An optical encoder sits behind a servo motor's rear bracket. Its base holds the light source and the circuit board in line with a turning glass disc. Datum: the bracket's seat, rearward positive; axis at centre, y up.
- Bracket: nose 10 × 1.2; M2.5 threads at x = ±12.5; 2.1 mm hole, 1.9 deep, at (0, −12.5).
- Disc: 21.4 mm across, from 8 to 9 mm, movable 0.1 sideways; its hub is 10 mm across, 12.5 from 7 to 8.
- Board: 32 × 1, underside at 11.3, shifted up to 0.25 mm for alignment and then fixed by three 2.2 × 6.5 tapping screws at radius 13.5 (30°, 150°, 270°). Its edge has two round-ended notches, 2.5 wide and 2.35 deep, at 210° and 315°. It must fit one way only.
- LED: 4 mm body with 4.8 × 0.6 rim, at (0, 9), shining rearward; legs reach the board at (±1, 13.8).
- Room: 32.6 mm diameter.
- About 100 °C; 100,000 a year.

Alignment set once must last at 100 °C, so the base is moulded in PPS-GF40, which is stiff and creeps little there. It is a cup 32.4 mm across with a 1.5 mm floor and a wall that tapers from 1.3 to 0.9 mm.

Its central bore fits the bracket's nose with about 0.07 mm of play a side, and a tapered peg in the 2.1 mm hole sets the angle. Three pillars carry the board at 11.3 mm and take the tapping screws in 1.8 mm holes, 8 mm deep. They stay about 0.5 mm clear of the disc. Two tabs rise past the board's edge at 210° and 315°. This uneven spacing admits the board in one position only.

The LED goes in from the bracket's side, into a tube that ends at 6.3 mm, below the hub's flange. A shoulder stops its rim. A 3.2 mm slot in the floor leads the legs outward under the disc and up to the board.

The model, in FreeCAD:

```python
"""Encoder base."""

import math
import FreeCAD as App
import Part
from FreeCAD import Vector

LEAD_IN = 0.3
DRAFT = 1
NOSE_D = 10
CLAMP_SPAN = 25
CLAMP_HOLE = 2.9
KEY_AT = (0, -12.5)
KEY_D = 1.8
KEY_H = 1.5
BASE_D, BASE_H, BASE_WALL, BASE_FLOOR = 32.4, 11.3, 1.2, 1.5  # BASE_H leaves 2.3 between disc and board: 1.8 for the light sensor under the board, 0.5 free
PILLAR_R, PILLAR_D, PILLAR_HOLE, PILLAR_DEEP, PILLAR_ANGLE = 13.5, 4.4, 1.8, 8, 30
TAB_R, TAB_D, TAB_ANGLES = 14.9, 2, (210, 315)
TRACK_R = 9
LED_D = 4
LED_RIM_D = 4.8
LED_RIM_T = 0.6
LED_Z = 2.2
LED_LEG_R = 13.8
LED_TUBE_D, LED_TUBE_H, LED_SLOT_W = 6.8, 6.3, 3.2
GLUE_GAP = 0.1
BOARD_T = 1


def turned_by(point, angle):
    c, s = math.cos(math.radians(angle)), math.sin(math.radians(angle))
    return point[0] * c - point[1] * s, point[0] * s + point[1] * c


def around(point, count):
    return [turned_by(point, k * 360 / count) for k in range(count)]


def half_section(points):
    """The section of a round shape, from (diameter, z) corners."""
    corners = [Vector(d / 2, 0, z) for d, z in points]
    return Part.Face(Part.makePolygon(corners + corners[:1]))


def drafted(at, z, radius, height, taper=DRAFT):
    """A round boss that narrows upward by the taper angle."""
    top = radius - height * math.tan(math.radians(taper))
    return Part.makeCone(radius, top, height, Vector(*at, z))


def slot_outline(z, grow):
    """The rounded outline of the way for the LED's legs, grown on all sides."""
    x, radius = LED_SLOT_W / 2 - 0.5, 0.5 + grow
    low, high = TRACK_R + 0.5, LED_LEG_R + 0.7 - 0.5
    arcs = []
    for k, (cx, cy) in enumerate([(x, high), (-x, high), (-x, low), (x, low)]):
        arcs.append([Vector(cx, cy, z) + Vector(*turned_by((radius, 0), 90 * k + a), 0) for a in (0, 45, 90)])
    edges = []
    for k, arc in enumerate(arcs):
        edges.append(Part.Arc(*arc).toShape())
        edges.append(Part.LineSegment(arc[2], arcs[(k + 1) % 4][0]).toShape())
    return Part.Wire(edges)


CLAMP_HOLES = around((CLAMP_SPAN / 2, 0), 2)
PILLARS = around(turned_by((PILLAR_R, 0), PILLAR_ANGLE), 3)


def base_rooms():
    """What is open toward the bracket: pilot bore, screw holes, and the LED's seat with a way for its legs."""
    seat, rim, shoulder = LED_D + GLUE_GAP, LED_RIM_D + GLUE_GAP, LED_Z + LED_RIM_T
    bore = half_section([(0, 0), (NOSE_D + 0.7, 0), (NOSE_D + 0.16, LEAD_IN), (NOSE_D + 0.12, BASE_FLOOR), (0, BASE_FLOOR)])
    rooms = [bore.revolve(Vector(0, 0, 0), Vector(0, 0, 1), 360)]
    for at in CLAMP_HOLES:
        rooms.append(Part.makeCone(CLAMP_HOLE / 2 + 0.03, CLAMP_HOLE / 2, BASE_FLOOR, Vector(*at, 0)))
    led = Vector(0, TRACK_R, 0)
    rooms.append(Part.makeCone(rim / 2 + 0.05, rim / 2, shoulder, led))
    rooms.append(Part.makeCone(seat / 2 + 0.06, seat / 2, LED_TUBE_H, led))
    grow = BASE_FLOOR * math.tan(math.radians(2 * DRAFT))
    rooms.append(Part.makeLoft([slot_outline(0, grow), slot_outline(BASE_FLOOR, 0)], True, True))
    return rooms


base = drafted((0, 0), 0, BASE_D / 2, BASE_H)
base = base.cut(drafted((0, 0), BASE_FLOOR, BASE_D / 2 - BASE_WALL - 0.1, BASE_H - BASE_FLOOR, -DRAFT))

bosses = [drafted(at, BASE_FLOOR, PILLAR_D / 2 + 0.15, BASE_H - BASE_FLOOR) for at in PILLARS]
for angle in TAB_ANGLES:
    bosses.append(drafted(turned_by((TAB_R, 0), angle), BASE_FLOOR, TAB_D / 2 + 0.15, BASE_H + BOARD_T - BASE_FLOOR))
bosses.append(drafted((0, TRACK_R), BASE_FLOOR, LED_TUBE_D / 2, LED_TUBE_H - BASE_FLOOR))
bosses.append(Part.makeCone(KEY_D / 2 - 0.1, KEY_D / 2, KEY_H, Vector(*KEY_AT, -KEY_H)))
base = base.multiFuse(bosses).removeSplitter()

for room in base_rooms():
    base = base.cut(room)
for at in PILLARS:
    base = base.cut(Part.makeCone(PILLAR_HOLE / 2 - 0.08, PILLAR_HOLE / 2, PILLAR_DEEP, Vector(*at, BASE_H - PILLAR_DEEP)))

result = base.removeSplitter()
Part.show(result)
```
